- Carries heat from the underside of a motor controller board into an aluminium bulkhead, in a dry pod.
- The board's underside has live copper at 48 V.
- Recess in the bulkhead: 55.6 across; the board closes it at a height of 0.8.
- Datum: centre of the board, its own x and y. Four lugs, 6 wide, stand in the recess under screws at (±13.5, 19.8) and (±18.5, −15.3) and run outward to the rim.
- Motor leads already stand up through a window 8 × 13, centred at radius 23.4 and 196°, when this part goes in.
- Load: steady squeeze by four M2.5 screws.
- 300 a year.

It must conduct heat, insulate 48 V and take up the unevenness of solder and milling, which points to filled silicone sheet. A thickness of 1 mm in a 0.8 recess is squeezed by a fifth, enough for full contact, but the board stays flat only if the pad has room to spread.

The outline follows the recess with 3.5 of room. Silicone keeps its volume when squeezed: with 0.4 of room the pad would have about 2,070 mm³, but the recess without the window holds only 2,160 × 0.8 = 1,730 mm³, so the pad would bow the board or hold it off its lugs. With 3.5 the pad has about 1,540 mm³, which lets even a sheet 10% too thick fit. It is cut away round the four lugs, which set the board's height metal to board. At the leads the cut-out is at least 15 wide and open to the rim, so the pad slides in past them and nobody has to thread them through.

About 1,540 mm² remains, which the squeeze spreads to 1,540 / 0.8, or about 1,900 mm². At 3 W/m·K that is 0.0008 / (3 × 0.0019) = 0.14 K for each watt. Laser cutting from a file needs no die at this volume.

CAD program (OpenSCAD, mm):

```openscad
// Thermal pad.

$fn = 180;

LUG_R = 3;
PAD_SEAT_D = 55.6;
MILLED_R = 3.2;
PAD_T = 1;
BOARD_SCREWS = [for (p = [[13.5, 19.8], [18.5, -15.3]], side = [1, -1]) [side * p[0], p[1]]];
// through bulkhead and pad, for the motor's leads
WINDOW_BEARING = 196;
WINDOW_R = 23.4;
WINDOW = [8, 13];

// The outline of the thermal pad's recess, which leaves a lug under each board screw.
module pad_seat(inset = 0) {
    difference() {
        circle(PAD_SEAT_D / 2 - inset);
        for (p = BOARD_SCREWS)
            translate(p)
                rotate(atan2(p[1], p[0]))
                    hull()
                        for (x = [0, 2 * LUG_R])
                            translate([x, 0])
                                circle(LUG_R + inset);
    }
}

module rounded_rectangle(size, r) {
    offset(r = r)
        square([size[0] - 2 * r, size[1] - 2 * r], center = true);
}

module pad_outline() {
    difference() {
        pad_seat(inset = 3.5);  // room for the silicone to spread when it is squeezed
        rotate(WINDOW_BEARING)
            translate([WINDOW_R + WINDOW[0] / 2, 0])  // open to the rim, so that the pad goes in past the leads
                rounded_rectangle([2 * WINDOW[0], WINDOW[1] + 2], MILLED_R);
    }
}

linear_extrude(PAD_T)
    pad_outline();
```
